Design the larger gear of the pair that drives a robot's wrist pitch axis.

It sits on a hollow shaft, 30 mm across, between a 35 mm shoulder at 0 and a shim ring (30 × 42 mm) at 24 mm. A low key, 8 mm wide and 18 mm long, stands 1.9 mm out of the shaft, centred at 12 mm. The driving pinion has 44 teeth, module 1.5, 20° pressure angle. Its axis is 96 mm away and its teeth lie from 7 to 23 mm.

Another gear of the same drive turns 8 mm in front of the shoulder, at its own speed. The cast room round the shaft has a radius of 68.5 mm. Peak torque on this gear is 18 N m, at up to 2,350 rpm, reversing, in gear oil. The yearly need is 150.

At 96 mm centres and module 1.5 the wheel gets 2 × 96 / 1.5 − 44 = 84 teeth and is 129 mm across. That leaves about 4 mm to the cast wall.

The teeth are 14 mm wide, from 8 to 22 mm, so they stay 1 mm inside the pinion's at each end. A 46 mm hub fills the rest: 8 mm towards the shoulder and 2 mm towards the shim. The wheel is thus held endways without a spacer, and the front hub keeps the rim well away from the neighbouring gear.

The key passes 18 / 0.015 = 1,200 N. On the 10 mm of its straight side, 1.9 mm high, this is about 63 MPa, which tempered 42CrMo4 takes easily. The low keyway is only 2 mm deep and leaves 6 mm of hub above it.

The blank is turned from bar, the bore is ground, and the teeth are hobbed last, true to the bore.

The model, in CadQuery:

```python
"""Pitch wheel, about z. The shaft's shoulder, the brief's 0, lies at z = 80, and the shim ring at z = 104."""

import math
import cadquery as cq

# DIN 6885: width, height, seat, rise, length; seat and rise: the depths in shaft and hub
PITCH_KEY = (8, 5, 3.1, 2, 18)
SPUR_MODULE = 1.5
WHEEL_TEETH = 84
BACKLASH = 0.12
J5_WHEEL = (80, 88, 102, 104)
J5_TUBE = (36, 20, 30)
HUB = 46
CHAMFER = 0.5


def polar(r, angle):
    return (r * math.cos(math.radians(angle)), r * math.sin(math.radians(angle)))


def half_tooth(module, teeth, r):
    """Half the angle that an involute tooth takes at radius r, in degrees."""
    pressure = math.radians(20)
    angle = math.acos(min(module * teeth / 2 * math.cos(pressure) / r, 1))
    return math.degrees((math.pi / 2 - BACKLASH / module) / teeth + math.tan(pressure) - pressure - math.tan(angle) + angle)


def gear(module, teeth, z0, z1):
    root, tip = module * (teeth / 2 - 1.25), module * (teeth / 2 + 1)
    radii = (root, (root + tip) / 2, tip)
    corners = [[polar(r, 360 * k / teeth + side * half_tooth(module, teeth, r)) for r in radii[::-side]] for k in range(teeth) for side in (-1, 1)]
    sketch = cq.Workplane("XY", origin=(0, 0, z0)).moveTo(*corners[0][0])
    for flank, following in zip(corners, corners[1:]):
        sketch = sketch.threePointArc(flank[1], flank[2]).lineTo(*following[0])
    return sketch.threePointArc(corners[-1][1], corners[-1][2]).close().extrude(z1 - z0)


# Span: where the hub starts, the teeth start, the teeth end and the hub ends.
hub_start, teeth_start, teeth_end, hub_end = J5_WHEEL
bore = J5_TUBE[2]
key_width, key_rise = PITCH_KEY[0], PITCH_KEY[3]

gaps = (
    cq.Workplane("XY", origin=(0, 0, teeth_start))
    .circle(SPUR_MODULE * (WHEEL_TEETH / 2 + 3))
    .extrude(teeth_end - teeth_start)
    .cut(gear(SPUR_MODULE, WHEEL_TEETH, teeth_start, teeth_end))
)

rim = (
    cq.Workplane("XY", origin=(0, 0, teeth_start))
    .circle(SPUR_MODULE * (WHEEL_TEETH + 2) / 2)
    .extrude(teeth_end - teeth_start)
    .edges("%CIRCLE")
    .chamfer(CHAMFER)
    .cut(gaps)
)

keyway = cq.Workplane("XY", origin=(0, 0, hub_start)).box(
    bore / 2 + key_rise, key_width, hub_end - hub_start, centered=(False, True, False)
)

wheel = (
    cq.Workplane("XY", origin=(0, 0, hub_start))
    .circle(HUB / 2)
    .extrude(hub_end - hub_start)
    .edges("%CIRCLE")
    .chamfer(CHAMFER)
    .union(rim)
    .faces(">Z")
    .workplane(origin=(0, 0, hub_end))
    .hole(bore)
    .faces("<Z or >Z")
    .edges(cq.selectors.RadiusNthSelector(0))
    .chamfer(CHAMFER)
    .cut(keyway)
)

result = wheel
```
